The hand holds this grip while cranking a rotary table, and it must spin freely on its pivot.

- Pivot: a shouldered screw in the handwheel's face, 35 mm from the wheel's axis. Its shank is 7.8 mm in diameter and 46 mm long, and ends in a head 10 mm across and 4 mm high.
- The screw's head must not stand out where the palm rests.
- When the table stands upright with its worm in mesh, the machine's table lies 45 mm from the handwheel's axis. The grip has to pass it on every turn.
- Hand force reaches 55 N, at up to 120 turns a minute.
- It is handled all day with oil and coolant on the fingers.

The machine's table leaves 45 - 35 = 10 mm from the pivot's axis to the nearest obstacle. The grip is 15.5 mm at its thickest, so it passes with 2.25 mm to spare.

The hand round it does not pass. A finger needs a gap of about 25 mm, so the fingers would be crushed between grip and machine's table. No slimmer grip cures this, as even the pivot's axis is only 10 mm away. The hand is kept clear by the way the rotary table is set up. The instructions are to say: when it stands upright, bolt it down with the whole handwheel, and so the whole grip, at least 25 mm past the edge of the machine's table. The handwheel's rim starts 75 mm beyond the end of the foot, so the foot can still rest fully on the machine's table. Where that can't be done, take the grip off and turn the wheel by its rim, on the side away from the machine's table. The designer of the rotary table's body is asked for a label with the same two rules, 60 x 15 mm, on the 20 mm wide edge of the foot, at the handwheel's end.

It starts at 10.5 mm next to the handwheel, widens over the first 25 mm and then runs straight, with a large radius blending the two. The fingers sit in the slimmer part and the palm on the thicker end.

The 8 mm bore runs on the 7.8 mm shank over its full length, so the hand's side load is spread and no bush is needed. A 10.5 mm counterbore, 4.3 mm deep, hides the screw's head. The seat is placed to leave 0.3 mm end play on the 46 mm shank, so tightening the screw cannot pinch the grip.

Free-cutting steel bar is turned, drilled and counterbored, then satin chromed for wet hands.

The model, in FreeCAD:

```python
"""Crank grip."""

import math

import FreeCAD as App
import Part
from FreeCAD import Vector

GRIP_L, GRIP_ROOT_D, GRIP_D, GRIP_WAIST, GRIP_BLEND_R, GRIP_BORE, GRIP_CBORE, GRIP_PLAY = 50, 10.5, 15.5, 25, 100, 8, 10.5, 0.3
GRIP_HEAD_H = 4
GRIP_CHAMFER = 0.8

GRIP_SEAT = GRIP_L - GRIP_HEAD_H - GRIP_PLAY

# The blend at the waist, tangent to the taper and to the straight part
taper = math.atan2((GRIP_D - GRIP_ROOT_D) / 2, GRIP_WAIST)
tangent = GRIP_BLEND_R * math.tan(taper / 2)
centre = Vector(GRIP_D / 2 - GRIP_BLEND_R, 0, GRIP_WAIST + tangent)


def on_blend(angle):
    """Point of the blend arc, angle below its upper end."""
    return centre + Vector(math.cos(angle), 0, -math.sin(angle)) * GRIP_BLEND_R


blend = Part.Arc(on_blend(taper), on_blend(taper / 2), on_blend(0)).toShape()

# Half section in the XZ plane, from the top of the blend round to its foot
outline = Part.makePolygon([
    on_blend(0),
    Vector(GRIP_D / 2, 0, GRIP_L - GRIP_CHAMFER),
    Vector(GRIP_D / 2 - GRIP_CHAMFER, 0, GRIP_L),
    Vector(GRIP_CBORE / 2, 0, GRIP_L),
    Vector(GRIP_CBORE / 2, 0, GRIP_SEAT),
    Vector(GRIP_BORE / 2, 0, GRIP_SEAT),
    Vector(GRIP_BORE / 2, 0, 0),
    Vector(GRIP_ROOT_D / 2, 0, 0),
    on_blend(taper),
])
section = Part.Face(Part.Wire(outline.Edges + [blend]))

result = section.revolve(Vector(0, 0, 0), Vector(0, 0, 1), 360)
Part.show(result)
```
